- Job: carries a servo motor's front bearing and bolts the motor to its machine. Datum: mounting face z = 0, rearward positive.
- Machine: 130 mm square flange, spigot 110 h7 standing 5 mm forward, four M8 screws on a 145 mm circle at 45°.
- Housing: its end lies at z = 14, with a 119 mm bore and four M5 threads on a 136 mm circle, first at 59°. A 3 mm dowel stands 4 mm out of it at (-52.5, 37.5). Its outline is two crossed 129 x 82 mm rectangles and a 128 mm circle, with grooves up to 2.7 mm deep in the four sides and 1 mm deep in the cheeks beside the corners.
- Bearing: 52 mm outside, from z = 5 to 20, to be located both ways. Load 720 N radial.
- Shaft seal: 40 mm outside, z = -3.2 to 1.8, fitted from the front.
- Winding: starts at z = 21, between radii 39 and 56.
- Rotor: 64 mm across where it starts, at z = 29. The circlip on its 25 mm shaft lies at z = 3.8 to 5 and is fitted from the front, before the seal.
- The housing joint takes a 116 x 1.5 O-ring and must hold IP65.
- 20,000 a year.

Flange, bearing seat and two spigots have to run true to one axis, so they belong in one piece. It is die cast in A380, then turned on the seats.

- **Web:** 4 mm thick between hub and rim. Eight ribs behind and four in front stiffen it against the 720 N bearing load.
- **Bearing boss:** 61 mm outside, so 4.5 mm of wall round the bearing. An unbroken 46 mm shoulder stops the ring at the front. A circlip groove at z = 20 holds it at the back, with 5.35 mm of metal behind the groove.
- **Rear spigot:** 118.96 mm across and 6 mm long, with the O-ring groove cut in it.
- **Screws:** the M5 heads sit in pockets 6 mm deep and end 1 mm below the mounting face, so the machine can lie flat on it.
- **Rim:** pockets from the rear keep the casting from being one thick block. The housing's end closes those along the sides. The curved slots beside the mounting bolts have an arc of 16°, which leaves 1.8 mm of wall between one of them and the dowel hole. An arc of 18° would leave only 0.3 mm there, and the drill could break into the slot.

The part in build123d (millimetres):

```python
"""Front shield."""

from math import cos, radians, sin, tan
from build123d import *

STOCK = 0.5
LEAD_IN = 0.5
SPIGOT_PLAY = 0.04
CLEAR = {3: 3.4, 5: 5.5}
FLANGE, FLANGE_T, FLANGE_R = 130, 14, 8
SPIGOT_D, SPIGOT_H, SPIGOT_BORE = 110, 5, 101
BOLT_CIRCLE, BOLT_HOLE, BOLT_SINK = 145, 9, 11.5
HUB_D, HUB_Z, RECESS_Z = 63, -4, 2
RIB_W, RIB_Z = 3.5, -3
SHIELD_WALL, POCKET_LAND, POCKET_R, POCKET_DRAFT, POCKET_SLOT_W = 4, 1, 1.2, 3, 2.7
DIMPLE_D, DIMPLE_DEEP, DIMPLE_OFF = 5.5, 6, 10.8  # cast behind the flange's corners, clear of an M8 washer
HOUSING_W, SIDE_W, TUBE_D = 129, 82, 128
GROOVE_DEEP = 2.7
CHEEK_GROOVE_DEEP = 1
TIE_CIRCLE, TIE_ANGLE, TIE_BORE, TIE_SINK = 136, 59, 10.5, 6
DOWEL_L = 10
DOWEL_IN = 6
DOWEL_HOLE = 3.1
DOWEL_AT = (-52.5, 37.5)
FRONT_SEAT = 119
SEAT_L = 6
GLAND_W = 2
GLAND_DEEP = 1.15
GLAND_FROM = 1.4
FRONT_BEARING, FRONT_BEARING_Z = (25, 52, 15), 5  # 6205, located
ABUTMENT_D = 46
SEAL_D, SEAL_W, SEAL_Z, SEAL_STOP_D = 40, 5, -3.2, 36
BORE_CLIP_D = 55
BORE_GROOVE_W = 2.15
FRONT_BOSS_D = 61
FRONT_BOSS_Z = 27.5
SEAL_STOP_Z = SEAL_Z + SEAL_W
FRONT_BEARING_END_Z = FRONT_BEARING_Z + FRONT_BEARING[2]
FROM_BASE = (Align.CENTER, Align.CENTER, Align.MIN)
FROM_TOP = (Align.CENTER, Align.CENTER, Align.MAX)


def turned(point, angle):
    x, y, a = *point, radians(angle)
    return x * cos(a) - y * sin(a), x * sin(a) + y * cos(a)


def on_circle(diameter, count, start=0):
    return [turned((diameter / 2, 0), start + k * 360 / count) for k in range(count)]


BOLTS = on_circle(BOLT_CIRCLE, 4, 45)
TIES = on_circle(TIE_CIRCLE, 4, TIE_ANGLE)


def mouth(diameter, z, way, size=LEAD_IN):
    """Lead-in of a bore that starts at z and runs along way."""
    return [(diameter / 2 + size, z), (diameter / 2, z + way * size)]


def nose(diameter, z, way, size=LEAD_IN):
    """Lead-in of a shaft step or spigot that starts at z and runs along way."""
    return [(diameter / 2 - size, z), (diameter / 2, z + way * size)]


def spigot(seat, face, way):
    """A spigot that stands on a face and points along way."""
    d = seat - SPIGOT_PLAY
    return [*nose(d, face + way * SEAT_L, -way), (d / 2, face)]


MOUNT_SPIGOT = [*nose(SPIGOT_D, -SPIGOT_H, 1), (SPIGOT_D / 2, 0)]
FRONT_SPIGOT = spigot(FRONT_SEAT, FLANGE_T, 1)
SEAL_BORE = [*mouth(SEAL_D, HUB_Z, 1, 0.8), (SEAL_D / 2, SEAL_STOP_Z)]
FRONT_BORE = [*mouth(FRONT_BEARING[1], FRONT_BOSS_Z, -1), (FRONT_BEARING[1] / 2, FRONT_BEARING_Z), (ABUTMENT_D / 2, FRONT_BEARING_Z),
              (ABUTMENT_D / 2, FRONT_BEARING_Z - 1), (SEAL_STOP_D / 2, FRONT_BEARING_Z - 1), (SEAL_STOP_D / 2, SEAL_STOP_Z - 1.5)]


def ring(points, blends=(), radius=1.2):
    """The solid that a (radius, z) outline sweeps about Z, with the corners numbered in blends rounded."""
    with BuildPart() as part:
        with BuildSketch(Plane.XZ) as outline:
            with BuildLine():
                Polyline(*points, close=True)
            make_face()
            if blends:
                fillet([outline.vertices().sort_by_distance((*points[k], 0))[0] for k in blends], radius)
        revolve(axis=Axis.Z)
    return part.part


def bore(contour):
    """What a boring bar takes out inside a contour."""
    (r, z), end = contour[0], contour[-1][1]
    out = z + (1 if z > end else -1)
    return ring([(0, out), (r, out), *contour, (0, end)])


def around(contour):
    """What a turning tool takes off outside a spigot, down to the face that it stands on."""
    (r, z), end = contour[0], contour[-1][1]
    out = z + (1 if z > end else -1)
    return ring([(FLANGE, out), (r, out), *contour, (FLANGE, end)])


def tube(inner, outer, start, end):
    return ring([(inner / 2, start), (outer / 2, start), (outer / 2, end), (inner / 2, end)])


def gland(seat, face, way):
    """O-ring groove in a spigot."""
    return tube(seat - 2 * GLAND_DEEP, seat + 1, face + way * GLAND_FROM, face + way * (GLAND_FROM + GLAND_W))


def drilled(diameter, depth):
    """A blind hole along -Z with the drill's point."""
    r = diameter / 2
    return ring([(0, 0), (r, 0), (r, -depth), (0, -depth - r * tan(radians(20)))])


def rim_pockets(seat, face, floor):
    # Core out a shield's rim from its joint face, inside the roots of the grooves: the housing's end shuts each pocket all round
    reach = HOUSING_W / 2 - GROOVE_DEEP - POCKET_LAND
    to_cheek, to_screw = SIDE_W / 2 - CHEEK_GROOVE_DEEP - POCKET_LAND, TIES[0][0] - TIE_BORE / 2 - POCKET_LAND
    with BuildPart() as side:
        for hand, wide in ((1, to_cheek), (-1, to_screw)):
            for z in (face, floor):
                with BuildSketch(Plane.XY.offset(z)):
                    Rectangle(reach - POCKET_R, wide - POCKET_R, align=(Align.MIN, Align.MIN if hand > 0 else Align.MAX))
                    Circle(seat / 2 + 0.8 + POCKET_R, mode=Mode.SUBTRACT)
                    offset(amount=POCKET_R - abs(z - face) * tan(radians(POCKET_DRAFT)))
            loft(ruled=True)
    with BuildPart() as part:
        with PolarLocations(0, 4):
            add(side.part)
    return part.part


def front_pockets():
    face = FLANGE_T + STOCK
    with BuildPart() as part:
        add(rim_pockets(FRONT_SEAT, face, SHIELD_WALL + 1))
        # Under the housing's wall where it passes each mounting bolt; the arc stops 1.8 short of the dowel hole
        with BuildSketch(Plane.XY.offset(face)):
            with BuildLine(mode=Mode.PRIVATE):
                arc = CenterArc((0, 0), (FRONT_SEAT + TUBE_D) / 4, -10, 16)
            with PolarLocations(0, 4, 45):
                SlotArc(arc, POCKET_SLOT_W)
        extrude(amount=SHIELD_WALL + 2 - face, dir=(0, 0, 1), taper=POCKET_DRAFT)
        # Dimples thin the corners
        with PolarLocations(BOLT_CIRCLE / 2, 4, 45):
            with Locations(*[(*turned((DIMPLE_OFF, 0), angle), face) for angle in (-85, 0, 85)]):
                Cone(DIMPLE_D / 2 - 0.6, DIMPLE_D / 2, DIMPLE_DEEP, align=FROM_TOP)
    return part.part


def front_shield_casting():
    floor, seat, bearing = RECESS_Z + SHIELD_WALL, FRONT_SEAT / 2, FRONT_BEARING[1] / 2
    back, top = FLANGE_T + STOCK, FLANGE_T + SEAT_L
    with BuildPart() as part:
        with BuildSketch(Plane.XY.offset(back)):
            RectangleRounded(FLANGE, FLANGE, FLANGE_R)
        extrude(amount=-(back + STOCK), taper=1)
        add(ring([(0, -SPIGOT_H), (SPIGOT_D / 2 + 0.4, -SPIGOT_H), (SPIGOT_D / 2 + 0.6, 0), (0, 0)]))
        add(ring([(0, FLANGE_T), (seat + 0.7, FLANGE_T), (seat + 0.4, top), (0, top)]))
        # Recess between hub and spigot
        add(ring([(HUB_D / 2, HUB_Z), (HUB_D / 2 + 1, RECESS_Z), (SPIGOT_BORE / 2 - 1, RECESS_Z), (SPIGOT_BORE / 2, -SPIGOT_H),
                  (0, -SPIGOT_H), (0, HUB_Z)], blends=(0, 1, 2)), mode=Mode.SUBTRACT)
        # Four ribs across the recess
        for angle in range(45, 360, 90):
            with BuildSketch(Plane.YZ.rotated((0, 0, angle)).offset(HUB_D / 2 - 2)) as rib:
                flank = [(RIB_W / 2, RIB_Z), (RIB_W / 2 + 0.8, RECESS_Z), (RIB_W / 2 + 4, RECESS_Z + 1)]
                Polygon(*flank, *[(-x, z) for x, z in flank[::-1]], align=None)
                fillet([v for v in rib.vertices() if v.Y < RECESS_Z + 0.5], 1.2)
            extrude(amount=(SPIGOT_BORE - HUB_D) / 2 + 3)
        # Room for the end turns, bearing boss and its ribs
        add(ring([(0, floor), (seat - 3.3, floor), (seat - 2.7, top), (0, top)], blends=(1,)), mode=Mode.SUBTRACT)
        add(ring([(0, floor - 1), (FRONT_BOSS_D / 2 + 3, floor - 1), (FRONT_BOSS_D / 2 + 3, floor), (FRONT_BOSS_D / 2 + 0.9, floor),
                  (FRONT_BOSS_D / 2, FRONT_BOSS_Z), (0, FRONT_BOSS_Z)], blends=(3,)))
        with BuildSketch(Plane.XY.offset(floor - 1)):
            with PolarLocations((FRONT_BOSS_D / 2 + seat) / 2 - 1, 8, 22.5):
                Rectangle(seat - FRONT_BOSS_D / 2, 3.5)
        extrude(amount=FLANGE_T - floor, taper=3)
        # Cored bores
        add(bore([(SEAL_D / 2 - 0.4, HUB_Z), (SEAL_D / 2 - 0.8, SEAL_STOP_Z - STOCK)]), mode=Mode.SUBTRACT)
        add(bore([(bearing - 0.3, FRONT_BOSS_Z), (bearing - 1, FRONT_BEARING_Z + 0.3), (22.6, FRONT_BEARING_Z + 0.3), (22.5, FRONT_BEARING_Z - 0.7),
                  (SEAL_STOP_D / 2 - 0.4, FRONT_BEARING_Z - 0.7), (SEAL_STOP_D / 2 - 0.8, SEAL_STOP_Z - 1.5)]), mode=Mode.SUBTRACT)
        # Cored bolt holes and screw pockets
        with Locations(*[(x, y, -STOCK) for x, y in BOLTS]):
            Cone(BOLT_HOLE / 2 - 0.25, BOLT_HOLE / 2 - 0.8, back + STOCK, align=FROM_BASE, mode=Mode.SUBTRACT)
        with Locations(*[(x, y, -STOCK) for x, y in TIES]):
            Cone(TIE_BORE / 2 - 0.3, TIE_BORE / 2 - 0.7, TIE_SINK, align=FROM_BASE, mode=Mode.SUBTRACT)
            Cone(CLEAR[5] / 2, CLEAR[5] / 2 - 0.7, back + STOCK, align=FROM_BASE, mode=Mode.SUBTRACT)
        add(front_pockets(), mode=Mode.SUBTRACT)
    return part.part


with BuildPart() as part:
    add(front_shield_casting())
    add([around(MOUNT_SPIGOT), around(FRONT_SPIGOT), bore(SEAL_BORE)], mode=Mode.SUBTRACT)
    mounting_face = part.faces().filter_by(Plane.XY).sort_by_distance((*BOLTS[0], 0))[0]
    chamfer(mounting_face.outer_wire().edges(), LEAD_IN)
    add([bore(FRONT_BORE), gland(FRONT_SEAT, FLANGE_T, 1)], mode=Mode.SUBTRACT)
    add(tube(SEAL_D, BORE_CLIP_D, FRONT_BEARING_END_Z, FRONT_BEARING_END_Z + BORE_GROOVE_W), mode=Mode.SUBTRACT)
    with Locations(*[Location((x, y, 0), (180, 0, 0)) for x, y in BOLTS]):
        CounterSinkHole(BOLT_HOLE / 2, BOLT_SINK / 2, counter_sink_angle=90)
    with Locations(*[Location((x, y, 0), (180, 0, 0)) for x, y in TIES]):
        CounterBoreHole(CLEAR[5] / 2, TIE_BORE / 2, TIE_SINK)
    with Locations((*DOWEL_AT, FLANGE_T)):
        add(drilled(DOWEL_HOLE, DOWEL_L - DOWEL_IN + 1), mode=Mode.SUBTRACT)

result = part.part
```
